Design the gear that turns a toy quadcopter's rotor; 800,000 a year, four per aircraft. Take z from the motor's axis and radii from the rotor's upright axis, which the motor's axis meets at a right angle.

The motor carries a brass pinion: 9 teeth, module 0.3, 20° pressure angle, profile shift +0.3, tip radius 1.74 mm. It occupies radius 5.1 to 7.7 mm; the motor's shaft, 1 mm across, runs on inward to radius 3.6 mm. At 28,000 rpm of the motor the rotor must do 6,300.

The rotor's shaft is 1.5 mm steel, knurled where the gear sits. The lower bush's top face is at z −1.9, in a boss up to 6.3 mm across; the upper bush's underside is at z 4.0. The housing is 15 mm across inside, with its floor at z −3.4.

Peak torque is 5 mN m. Rotor thrust pulls the shaft up with 0.4 N, and falls push it down; the teeth must not act as the stop. No lubrication after assembly.

28,000 / 6,300 is 4.44, so nine teeth call for 40. The teeth stand up under the pinion, between radius 5.85 and 6.7 mm, each shaped as the rack that rolls with the pinion at that radius, with 0.1 mm of backlash. Peak load is 5 / 6.3 = 0.8 N.

Acetal runs dry against brass and moulds small teeth cleanly. The mould's core forms the teeth and its cavity the dish below, so two halves are enough.

A 3.6 mm hub reaches up to the upper bush. Thrust is meant to hold it there, which sets the mesh depth; the teeth push it down almost as hard, so this is to be tested. Pushed down, the gear sinks 0.2 mm onto the lower bush and the mesh opens. To fit over that bush in so little height, the underside is dished, 7 mm across. The bore is 1.46 mm, a 0.04 mm press on the shaft, and runs the hub's full 5.7 mm to keep the gear square.

CAD program (FreeCAD, mm):

```python
"""Crown gear. z from the motor's axis; the teeth stand up under the pinion. Drawn as it runs: thrust holds the hub's top against the upper bush, which sets the mesh.
At rest, or pushed down, it sinks by the end play onto the lower bush, and the mesh opens."""

import math
import FreeCAD as App
import Part
from FreeCAD import Vector

DRAFT = 1.0
LEAN = math.tan(math.radians(DRAFT))
MOTOR_Z = 5.1
MODULE, PINION_TEETH, CROWN_TEETH, SHIFT, PRESSURE, BACKLASH = 0.3, 9, 40, 0.3, 20, 0.1
RATIO = CROWN_TEETH / PINION_TEETH
CROWN_IN, CROWN_OUT, CROWN_TIP, CROWN_ROOT = 5.85, 6.7, 1.2, 1.85  # tip and root: below the motor's axis
CROWN_T, CROWN_HUB_D, DISH_D, DISH_T = 1, 3.6, 7, 0.9  # the gear is dished over the lower bush
SHAFT_D = 1.5
PRESS = 0.04
BUSH_L = 2
BUSH_Z = (1.2, 9.1)
END_PLAY = 0.2
OIL_FILM = 0.02


def rod(z0, z1, d, d1=None):
    """A cylinder from z0 to z1, or a cone that ends at diameter d1."""
    if d1:
        return Part.makeCone(d / 2, d1 / 2, z1 - z0, Vector(0, 0, z0))
    return Part.makeCylinder(d / 2, z1 - z0, Vector(0, 0, z0))


def peg(z0, z1, d):
    """A drafted round post or core pin that narrows from z0 to z1. d: at z0."""
    return rod(z0, z1, d, d - 2 * (z1 - z0) * LEAN)


BASE_R = MODULE * PINION_TEETH / 2 * math.cos(math.radians(PRESSURE))


def half_tooth(radius):
    """Half the angle, in radians, that a pinion's tooth takes up at that radius."""
    involute = lambda a: math.tan(a) - a
    pressure = math.radians(PRESSURE)
    return (math.pi / 2 + 2 * SHIFT * math.tan(pressure)) / PINION_TEETH + involute(pressure) - involute(math.acos(min(BASE_R / radius, 1)))


def crown_tooth():
    """A face-gear tooth along +x: at each radius it is the rack that rolls with the pinion there."""
    sections = []
    for r in (CROWN_IN, (CROWN_IN + CROWN_OUT) / 2, CROWN_OUT):
        rolling = r / RATIO
        slope = math.tan(math.acos(BASE_R / rolling))
        half = rolling * (math.pi / PINION_TEETH - half_tooth(rolling)) - BACKLASH / 2
        tip, root = (half + (z - rolling) * slope for z in (CROWN_TIP, CROWN_ROOT))
        corners = [(tip, -CROWN_TIP), (-tip, -CROWN_TIP), (-root, -CROWN_ROOT), (root, -CROWN_ROOT)]
        sections.append(Part.makePolygon([Vector(r, y, z) for y, z in corners + corners[:1]]))
    return Part.makeLoft(sections, True, False)


low, high, back = BUSH_Z[0] + BUSH_L + END_PLAY - MOTOR_Z, BUSH_Z[1] - OIL_FILM - MOTOR_Z, -CROWN_ROOT - CROWN_T

gear = rod(back, -CROWN_ROOT, 2 * CROWN_OUT + 0.2)
gear = gear.multiFuse([peg(-CROWN_ROOT, low + DISH_T, DISH_D + 2 * CROWN_T), peg(low, high, CROWN_HUB_D)]).removeSplitter()

tooth = crown_tooth()
teeth = [tooth.rotated(Vector(0, 0, 0), Vector(0, 0, 1), (i + 0.5) * 360 / CROWN_TEETH) for i in range(CROWN_TEETH)]
gear = gear.multiFuse(teeth).removeSplitter()

for tool in (peg(back, low, DISH_D), rod(low, high, SHAFT_D - PRESS), rod(low, low + 0.2, SHAFT_D + 0.3, SHAFT_D - PRESS)):
    gear = gear.cut(tool)

result = gear.removeSplitter()
Part.show(result)
```
